Two 4 mm lamp leads lie in grooves on the underside of a fixed aluminium plate, and must not drop on the table that turns 2 mm below it. The plate is 15 mm thick. From the table's axis, the grooves run to points 278 mm forward and 36 mm to either side. They are 8 mm wide and 12 mm deep. A column 60 mm across stands at the axis, and screw heads that must stay accessible begin 271 mm forward of it. The plate may be recessed and tapped for the cover. Leads must be replaceable with the plate on the bench. The place is dry, the only load is the leads' weight, and two covers are needed a year.

With 2 mm to the moving table, nothing may stand proud, so the cover lies flush in a recess of the plate. It is 4 mm thick. That leaves 8 mm of the groove's depth for a 4 mm lead, and holds the whole 2.25 mm cone of an M4 countersunk head.

One sheet of 114 x 230 mm covers both grooves. It runs from 36 to 266 mm forward of the axis, between the column and the screw heads. The four screws stand 94 x 206 mm apart. At the wide end this keeps their heads 5.5 mm outside the grooves.

It is laser-cut from 6061-T6, then countersunk. The 8 mm corners suit a recess milled with an ordinary cutter. Tumbling takes off burrs that could cut a lead, and a dry, hidden part needs no coating.

The model, in FreeCAD:

```python
"""Groove cover."""

import FreeCAD as App
import Part
from FreeCAD import Vector

UP = Vector(0, 0, 1)
CLEARANCE = {4: 4.5, 5: 5.5, 6: 6.6, 8: 9, 10: 11}  # ISO 273 medium
GROOVE_COVER, GROOVE_COVER_Y, GROOVE_COVER_T, GROOVE_COVER_R, GROOVE_SCREWS = (114, 230), -151, 4, 8, (94, 206)


def countersunk(at, along, m, wall):
    head = round(2.24 * m, 1)
    d = CLEARANCE[m]
    bore = Part.makeCylinder(d / 2, wall, at, along)
    cone = Part.makeCone(head / 2, d / 2, (head - d) / 2, at, along)
    return bore.fuse(cone)


def drill(piece, holes):
    """Cuts the holes into the piece that is being built."""
    for hole in holes:
        piece = piece.cut(hole)
    return piece


def slab(points, thick, r):
    """Extrudes an outline along its plane's normal, with its corners rounded."""
    corners = [Vector(x, y, 0) for x, y in points]
    outline = Part.makePolygon(corners + corners[:1])
    solid = Part.Face(outline).extrude(UP * thick)
    upright = [e for e in solid.Edges if abs(e.BoundBox.ZLength - thick) < 0.01]
    return solid.makeFillet(r, upright)


def oblong(u, v):
    return [(u[0], v[0]), (u[1], v[0]), (u[1], v[1]), (u[0], v[1])]


def about(size, middle=0):
    return middle - size / 2, middle + size / 2


def grid(u, v, middle=(0, 0)):
    return [(a, b) for a in about(u, middle[0]) for b in about(v, middle[1])]


GROOVE_POINTS = grid(*GROOVE_SCREWS, (0, GROOVE_COVER_Y))
GROOVE_COVER_HOLES = [countersunk(Vector(x, y, 0), UP, 4, GROOVE_COVER_T) for x, y in GROOVE_POINTS]
points = oblong(about(GROOVE_COVER[0]), about(GROOVE_COVER[1], GROOVE_COVER_Y))

piece = slab(points, GROOVE_COVER_T, GROOVE_COVER_R)
piece = drill(piece, GROOVE_COVER_HOLES)

result = piece.removeSplitter()
Part.show(result)
```
